This wheel gear is also the middle plate of a slipping clutch, which protects a robot's gearhead from shocks.

Requirements:
- Mesh with a 23-tooth pinion, module 1, 20° pressure angle, 9 mm face width, at 31 mm centre distance.
- Run on a bronze bush 18 × 20 × 7 on the axle. It turns on the axle only while the clutch slips.
- Take a friction washer on each side, 18 mm bore and 33 mm outside, clamped with 3,700 N. The two washers' inner faces are 8 mm apart.
- Pass up to 11 N m, at which the clutch slips, in both directions, at up to 320 rpm.
- Teeth and clutch share one grease, in a closed housing with a room of Ø43 round the gear.
- 60 pieces a year.

The centre distance sets the tooth count: 2 × 31 / 1 − 23 = 39. At 11 N m the teeth carry 11 / 0.0195 = 564 N. Over the 8 mm width, with a form factor of about 0.38, that bends them at 564 / (8 × 1 × 0.38) = 186 MPa. Hardened 42CrMo4 bears this with room for shocks, and it resists wear on the flanks and on the clutch faces.

The blank is turned, the teeth are hobbed, and the gear is hardened. Bore and both faces are ground afterwards, because hardening distorts them and the washers need flat, parallel faces.

The body is a plain disc. Its tooth roots lie at Ø36.5, outside the 33 mm washers, so the linings bear on unbroken steel. From the 20 mm bore outward they see 3,700 / 541 = 6.8 MPa on average. The pinion is 1 mm wider, which allows for axial error. The teeth are thinned by 0.06 mm for backlash.

CAD program (CadQuery, mm):

```python
"""Gear."""

import math
import cadquery as cq

MODULE = 1
GEAR_TEETH = 39
BACKLASH = 0.06
GEAR_BORE = 20
GEAR_W = 8


def polar(r, angle):
    return (r * math.cos(math.radians(angle)), r * math.sin(math.radians(angle)))


def teeth(count):
    """Involute teeth of 20 degrees, one of them on the X axis."""
    pitch = MODULE * count / 2
    base, root, tip = pitch * math.cos(math.radians(20)), pitch - 1.25 * MODULE, pitch + MODULE
    involute = lambda r: math.degrees(math.tan(math.acos(base / r)) - math.acos(base / r))
    half = lambda r: math.degrees((math.pi * MODULE / 2 - BACKLASH) / 2 / pitch) + involute(pitch) - involute(r)
    low = max(base, root + 0.45 * MODULE)
    foot = half(low) + math.degrees(0.25 * MODULE / root)
    outline = cq.Workplane("XY").moveTo(*polar(root, foot - 360 / count))
    for k in range(count):
        a = 360 * k / count
        outline = (
            outline.lineTo(*polar(root, a - foot))
            .lineTo(*polar(low, a - half(low)))
            .threePointArc(polar(pitch, a - half(pitch)), polar(tip, a - half(tip)))
            .lineTo(*polar(tip, a + half(tip)))
            .threePointArc(polar(pitch, a + half(pitch)), polar(low, a + half(low)))
            .lineTo(*polar(root, a + foot))
        )
    return outline.close()


gear = (
    teeth(GEAR_TEETH)
    .extrude(GEAR_W)
    .faces(">Z")
    .workplane(origin=(0, 0, 0))
    .hole(GEAR_BORE)
)

result = gear
```
